Eight small supports in each prealigner hold 300 ±0.2 mm wafers by the rim, four to a level, which makes 2,400 a year. Each is fixed by a vertical M2 screw 164 mm from the wafer's centre, in a notch 6.56 mm wide and 4 mm deep that runs through a bar 4 mm thick; nothing may stand above the notch. The wafer's underside lies 2.1 mm above the notch's floor. It may be touched only within 2 mm of its edge, and a robot sets it down up to 1 mm off centre. To let a wafer pass, the support moves back 6 mm, at 13.5° to its own length, and must then clear the rim by 2 mm. It carries 0.3 N, or 14 N if the lift jams. The air is clean-room air, and worn supports are changed on the tool.

The part touches silicon, so it is milled from PEEK, which is softer than the wafer and sheds little. There is no budget for a mould, and the shape is simple enough to cut from plate.

The ledge starts at radius 150.3 and ends at 147.3. It falls 4° inward, so the wafer rests on its edge only. Moving back gains 6 x cos 13.5° = 5.8 mm, which puts the tip at 153.1, 3 mm clear of the rim.

Above the ledge stands a short wall, then a 45° lead-in 1.2 mm wide. With the 0.3 mm of play it catches even the largest wafer 1.4 mm off centre.

The head is 6.5 mm wide and fills the notch, so one sunk M2 screw holds the finger straight. The neck is 4 x 4 mm. The weakest section is at the screw, where a jam bends the head with 14 x 15 = 210 N mm. I estimate 30 MPa there, about a third of PEEK's strength.

The part in build123d (millimetres):

```python
"""Finger. Points along -y from its screw."""

import math
from build123d import *

WAFER_R = 150  # SEMI M1 wafer, 300 x 0.775
RAMP = math.tan(math.radians(4))
FINGER_SCREW_R = 164
FINGER_TIP_R = 147.3
FINGER_W = 4
FINGER_H = 4
FINGER_HEAD = 6.5
FINGER_HEAD_L, FINGER_NECK_Y = 6, -6.5
POCKET_R, LEDGE_DROP, LEAD_IN = WAFER_R + 0.3, 1.9, 1.2  # wafer pocket 300, set on a gauge disc within the play of the finger's screw and of those that hold the bar's post
CLEAR = {1.6: 1.8, 2: 2.4, 2.5: 2.9, 3: 3.4, 4: 4.5, 6: 6.6}
RECESS = {1.6: 3.3, 2: 4.2, 2.5: 4.8, 3: 6.3, 4: 8}
FLUSH = {1.6: 1.6, 2: 2, 2.5: 2.5, 3: 3}  # counterbores as deep as the head is high
DOWN = (0, 0, -1)
STANDING = (Align.CENTER, Align.CENTER, Align.MIN)
CUT = Mode.SUBTRACT


def span(size):
    return -size / 2, size / 2


def both_sides(half):
    """An outline from its right half."""
    return half + [(-x, *rest) for x, *rest in reversed(half)]


def facing(points, way):
    """Places whose z points along way."""
    return [Plane(p, z_dir=way).location for p in points]


def outline(plane, corners):
    """A closed sketch through corners (a, b) or (a, b, radius)."""
    with BuildSketch(plane) as sketch:
        Polygon(*[c[:2] for c in corners], align=None)
        for a, b, *radius in corners:
            if radius:
                fillet(sketch.vertices().sort_by_distance((a, b, 0))[0], radius[0])
    return sketch.sketch


def slab(plane, corners, start, end, mode=Mode.ADD):
    extrude(outline(plane.offset(start), corners), end - start, dir=plane.z_dir, mode=mode)


def drill(points, way, d, depth):
    with Locations(*facing(points, way)):
        Cylinder(d / 2, depth, align=STANDING, mode=CUT)


def counterbore(points, way, m, sunk, depth):
    drill(points, way, RECESS[m], sunk)
    drill(points, way, CLEAR[m], depth)


tip, wall, ledge = FINGER_TIP_R - FINGER_SCREW_R, POCKET_R - FINGER_SCREW_R, FINGER_H - LEDGE_DROP
half = [(FINGER_W / 2, tip, 0.8), (FINGER_W / 2, FINGER_NECK_Y, 5), (FINGER_HEAD / 2, -FINGER_HEAD_L / 2, 2), (FINGER_HEAD / 2, FINGER_HEAD_L / 2, 0.5)]
step = [(tip, ledge - RAMP * (wall - tip)), (wall, ledge), (wall, FINGER_H - LEAD_IN), (wall + LEAD_IN, FINGER_H), (tip, FINGER_H)]
with BuildPart() as finger:
    slab(Plane.XY, both_sides(half), 0, FINGER_H)
    slab(Plane.YZ, step, *span(FINGER_HEAD), CUT)
    counterbore([(0, 0, FINGER_H)], DOWN, 2, FLUSH[2], FINGER_H)

result = finger.part
```
